This spindle carries a turning frame with a 600 kg pane. All positions are along its axis, from a swing pin behind it. Two taper roller bearings of 50 mm bore sit at 98 to 118 and 157 to 177 mm, in a housing that ends at 186 mm; a shaft seal for 60 mm runs just inside that end. Behind the rear bearing come a 9 mm seal sleeve and an M45 × 1.5 lock nut, from 79 to 89 mm. In front, a 28 mm thick gear wheel with a 60 mm bore and the frame's 8 mm plate are held by six M12 × 50 screws on a 100 mm circle. The pane's weight acts at 365 mm. Two 8 mm vacuum tubes must pass through the middle. 200 a year.

The pane hangs 188 mm ahead of the front bearing's shoulder, which puts about 1.2 kN·m into the 50 mm seat there, the frame's own weight included. Two tubes side by side need a bore of at least 16 mm; 24 mm leaves room for them to twist and still gives only 103 MPa. 42CrMo4 leaves margin for the sharp step.

It is turned from one billet and drilled through, so flange, seats and spigot run true to each other. A 60 mm collar is both the front bearing's shoulder and the track for the seal. The 130 mm flange starts at 190 mm, 4 mm clear of the housing. At 14 mm thick, it gives the M12 screws 14 mm of thread after the gear and plate.

A 59.94 mm spigot centres the gear and the frame. The turning torque passes between them through the screwed joint and not through the shaft. Both mouths of the bore have 3 mm chamfers to spare the tubes.

The model, in CadQuery:

```python
"""Rotation spindle."""

import cadquery as cq

THIN = 8
RUN = 0.06
SLIP = 0.02
LEAD_IN = 1
SEAL_ROOM = 9
HOUSING = (100, 89, 186)
TURN_BEARING = (50, 80, 20)
SPINDLE_FLANGE, SPINDLE_BORE, SPINDLE_PILOT, SPINDLE_COLLAR, SPINDLE_BOLTS = (130, 190, 204), 24, 60, 60, (100, 6)
GEAR_W = 28


def lathe_section(*points):
    """Half a section from (diameter, z); a third number chamfers that corner."""
    flat, cut = [cq.Vector(p[0] / 2, p[1]) for p in points], []
    for k, point in enumerate(points):
        if len(point) == 3:
            cut += [flat[k] + (flat[j % len(flat)] - flat[k]).normalized() * point[2] for j in (k - 1, k + 1)]
        else:
            cut.append(flat[k])
    return cq.Workplane("XZ").polyline([(p.x, p.y) for p in cut]).close()


SPINDLE_THREAD = (45, 1.5, HOUSING[1] - 16)
GEAR_FRONT = SPINDLE_FLANGE[2] + GEAR_W

# Hollow for the two vacuum lines
(flange, low, high), seat, (size, _, end) = SPINDLE_FLANGE, TURN_BEARING[0] - SLIP, SPINDLE_THREAD
front, step, shoulder = GEAR_FRONT + THIN, HOUSING[1] + 4, HOUSING[2] - SEAL_ROOM
bolt_circle, bolt_count = SPINDLE_BOLTS

part = lathe_section(
    (SPINDLE_BORE, end, 3),
    (size, end, 1.2),
    (size, step),
    (seat, step, LEAD_IN),
    (seat, shoulder),
    (SPINDLE_COLLAR, shoulder, 0.5),
    (SPINDLE_COLLAR, low),
    (flange, low, LEAD_IN),
    (flange, high, LEAD_IN),
    (SPINDLE_PILOT - RUN, high),
    (SPINDLE_PILOT - RUN, front, LEAD_IN),
    (SPINDLE_BORE, front, 3),
).revolve(360, (0, 0, 0), (0, 1, 0))

bolt_holes = (
    cq.Workplane("XY", origin=(0, 0, low - 1))
    .polarArray(bolt_circle / 2, 0, 360, bolt_count)
    .circle(12 / 2)
    .extrude(high - low + 2)
)

result = part.cut(bolt_holes)
```
